- Clamps a ball bearing's outer ring in a plastic tower, so that a robot can be lifted by its turning head.
- Datum: the bearing's axis and upper face; angles from the front, counter-clockwise from above.
- Outer ring: 32 mm outside, 24.2 mm inside. The inner ring, 23.8 mm outside, turns with a 23.2 mm shaft shoulder above it.
- The tower round it has an 18 mm radius and ends 0.3 mm below the bearing's face.
- Three bosses for 2.2 mm screws lie at 20 mm radius, at 15°, 165° and 270°.
- From 32° to 148°, nothing may reach beyond 19.5 mm radius: a switch and its moving flag are there.
- Up to 7 mm of height is free, screw heads included.
- Upward pull: 20 N. Dry indoor air.
- Yearly need: 50,000.

The plate must press on the outer ring only. Its 29.2 mm bore covers the ring's outer 1.4 mm and stays 2.7 mm clear of the inner ring all round.

Because the tower ends 0.3 mm low, the plate touches steel before plastic, and the screws clamp the ring hard on its seat below. A plastic cap would creep under that constant load, so I use steel, 1.5 mm thick. The 20 N lift puts about 8 N on each of the screws at 15° and 165°, and 4 N on the one at 270°.

The ring is 38 mm across, so it keeps inside the 19.5 mm limit. Three ears of 7.2 mm diameter reach out to the screws, with 2 mm fillets at their roots and 2.4 mm holes.

Being flat, it is pierced and blanked in one stroke from cold-rolled strip. Tumbling removes burrs that could hold it off the ring, and zinc plating protects the cut edges.

The part in FreeCAD (millimetres):

```python
"""Bearing plate."""

import math
import FreeCAD as App
import Part
from FreeCAD import Vector

SMALL_CLEAR = 2.4
OUTER_SHOULDER = 29.2
PLATE_T, PLATE_D, PLATE_EAR, PLATE_SCREW_R, PLATE_SCREWS = 1.5, 38, 7.2, 20, (15, 165, 270)
EAR_FILLET = 2


def around(radius, bearings):
    """Points on a circle about the axis, by their bearings."""
    return [Vector(radius * math.sin(math.radians(b)), -radius * math.cos(math.radians(b)), 0) for b in bearings]


def arc_middle(center, start, end, radius):
    """The middle of the shorter arc from start to end."""
    return center + ((start + end) * 0.5 - center).normalize() * radius


screws = around(PLATE_SCREW_R, PLATE_SCREWS)

# The fillet centres lie at this angle to either side of each screw
fillet_r = PLATE_D / 2 + EAR_FILLET
ear_r = PLATE_EAR / 2
swing = math.degrees(math.acos((fillet_r**2 + PLATE_SCREW_R**2 - (ear_r + EAR_FILLET)**2)
                               / (2 * fillet_r * PLATE_SCREW_R)))

# Outline, counterclockwise: fillet, ear, fillet, then the rim to the next ear
edges = []
next_screws = PLATE_SCREWS[1:] + (PLATE_SCREWS[0] + 360,)
for screw, b, next_b in zip(screws, PLATE_SCREWS, next_screws):
    c1, c2 = around(fillet_r, (b - swing, b + swing))
    rim1, rim2, rim_middle, rim_end = around(PLATE_D / 2, (b - swing, b + swing, (b + next_b) / 2, next_b - swing))
    ear1 = screw + (c1 - screw).normalize() * ear_r
    ear2 = screw + (c2 - screw).normalize() * ear_r
    tip = around(PLATE_SCREW_R + ear_r, (b,))[0]
    edges += [
        Part.Arc(rim1, arc_middle(c1, rim1, ear1, EAR_FILLET), ear1).toShape(),
        Part.Arc(ear1, tip, ear2).toShape(),
        Part.Arc(ear2, arc_middle(c2, ear2, rim2, EAR_FILLET), rim2).toShape(),
        Part.Arc(rim2, rim_middle, rim_end).toShape(),
    ]

plate = Part.Face(Part.Wire(edges)).extrude(Vector(0, 0, PLATE_T))
holes = [Part.makeCylinder(OUTER_SHOULDER / 2, PLATE_T + 2, Vector(0, 0, -1))]
holes += [Part.makeCylinder(SMALL_CLEAR / 2, PLATE_T + 2, s + Vector(0, 0, -1)) for s in screws]
plate = plate.cut(holes)

result = plate
Part.show(result)
```
